A rover's wheel carrier is screwed up against a force sensor, but its top is narrower than the sensor. This part goes between them. Datum: the steering axis on the carrier's top face; x forward, y outboard, in mm.

- Carrier top: flat from y = −25 to 38, with a central bore 20 × 3.5.
- Sensor above: 78 across, with the same central bore in its underside. Its whole lower face must be supported and covered.
- Four M6 screws at (±24, ±18) come up through the carrier and stand 13 above its top. The sensor's threads are 10 deep and need at least 7 of screw.
- Two 6 mm dowels, fast in the sensor at (±24, 0), pass through into the carrier.
- Load: 195 N m tilting, 490 N upward.
- The sensor must come off without force.
- Dry sand. 8 a year.

The sensor overhangs the carrier by 14 mm inboard, so it needs a stiff backing across its full 78 mm. A turned disc of 6061-T6, anodised, gives two parallel faces from simple work.

The screws settle the thickness. They stand 13 mm high and the sensor wants 7 to 10 mm of them, so the disc may be 3 to 6 mm. I choose 5 mm: it leaves 8 mm of thread, and 2 mm before the screw bottoms.

A spigot just under 20 mm across and 3 mm high on each side centres sensor and carrier on one axis. The four screw holes are 6.6 mm. The dowels pass through radial slots of 6.4 × 6.1 mm. They stop rotation, while the extra length takes up any error in their distance, so the disc slips off by hand.

CAD program (build123d, mm):

```python
"""Sensor plate. The carrier, here called the knuckle, has its top face at z = -106; the sensor's lower face is at z = -101."""

import math
from build123d import *

AXLE_DROP = 180  # from z = 0 down to the wheel's axle
FIT = 0.04
EDGE = 0.5
CLEAR = {3: 3.4, 4: 4.5, 5: 5.5, 6: 6.6, 8: 9}
SENSOR_DOWEL = (6, 20)
SLOT_TRAVEL = 0.4  # a slot is so much longer than its dowel is thick, and takes up the scatter of the dowels' distance
RADIAL_PLAY = 0.1
SENSOR_D = 78
SENSOR_BOTTOM = -101
SENSOR_X = 24
SENSOR_Y = 18
SENSOR_PILOT_D = 20
SENSOR_PILOT_L = 3
SENSOR_SCREWS, SENSOR_DOWELS = [(a * SENSOR_X, b * SENSOR_Y) for a in (-1, 1) for b in (-1, 1)], [(-SENSOR_X, 0), (SENSOR_X, 0)]
KNUCKLE_H = 74
KNUCKLE_TOP = KNUCKLE_H - AXLE_DROP
DOWN = (Align.CENTER, Align.CENTER, Align.MAX)


def facing(way, point=(0, 0, 0)):
    """A place whose z axis points that way."""
    return Location(Plane(origin=point, z_dir=way))


def spots(points, z=0, up=1):
    """Places on a level face that looks up or down."""
    return [facing((0, 0, up), (x, y, z)) for x, y in points]


def drill(places, d, depth):
    with Locations(*places):
        Cylinder(d / 2, depth, align=DOWN, mode=Mode.SUBTRACT)


def slot_size(dowel, play=RADIAL_PLAY):
    """Length and width of a dowel's slot."""
    return dowel[0] + SLOT_TRAVEL, dowel[0] + play


def radial_slots(plane, points, dowel):
    """The sketch of radial slots: the pilot centres the joint, and the dowels only keep it from turning."""
    with BuildSketch(plane) as sketch:
        for x, y in points:
            with Locations((x, y)):
                SlotOverall(*slot_size(dowel), rotation=math.degrees(math.atan2(y, x)))
    return sketch.sketch


def half_section(*corners):
    """A turned outline from (diameter, z), or (diameter, z, chamfer), as (radius, z) points."""
    points, out = [(c[0] / 2, c[1]) for c in corners], []
    for k, corner in enumerate(corners):
        if len(corner) == 2:
            out.append(points[k])
            continue
        for other in (points[k - 1], points[(k + 1) % len(points)]):
            share = corner[2] / math.dist(points[k], other)
            out.append(tuple(a + (b - a) * share for a, b in zip(points[k], other)))
    return out


def upright(points):
    """The sketch that a turned piece is revolved from."""
    with BuildSketch(Plane.XZ) as sketch:
        Polygon(*points, align=None)
    return sketch.sketch


SENSOR_PLATE_T = SENSOR_BOTTOM - KNUCKLE_TOP
SENSOR_PLATE = half_section(  # it backs and covers the sensor's lower face, which overhangs the knuckle
    (0, KNUCKLE_TOP - SENSOR_PILOT_L), (SENSOR_PILOT_D - FIT, KNUCKLE_TOP - SENSOR_PILOT_L, EDGE), (SENSOR_PILOT_D - FIT, KNUCKLE_TOP), (SENSOR_D, KNUCKLE_TOP, EDGE),
    (SENSOR_D, SENSOR_BOTTOM, EDGE), (SENSOR_PILOT_D - FIT, SENSOR_BOTTOM), (SENSOR_PILOT_D - FIT, SENSOR_BOTTOM + SENSOR_PILOT_L, EDGE), (0, SENSOR_BOTTOM + SENSOR_PILOT_L))

with BuildPart() as part:
    revolve(upright(SENSOR_PLATE))
    drill(spots(SENSOR_SCREWS, SENSOR_BOTTOM), CLEAR[6], SENSOR_PLATE_T)
    extrude(radial_slots(Plane.XY.offset(SENSOR_BOTTOM), SENSOR_DOWELS, SENSOR_DOWEL), -SENSOR_PLATE_T, mode=Mode.SUBTRACT)

result = part.part
```
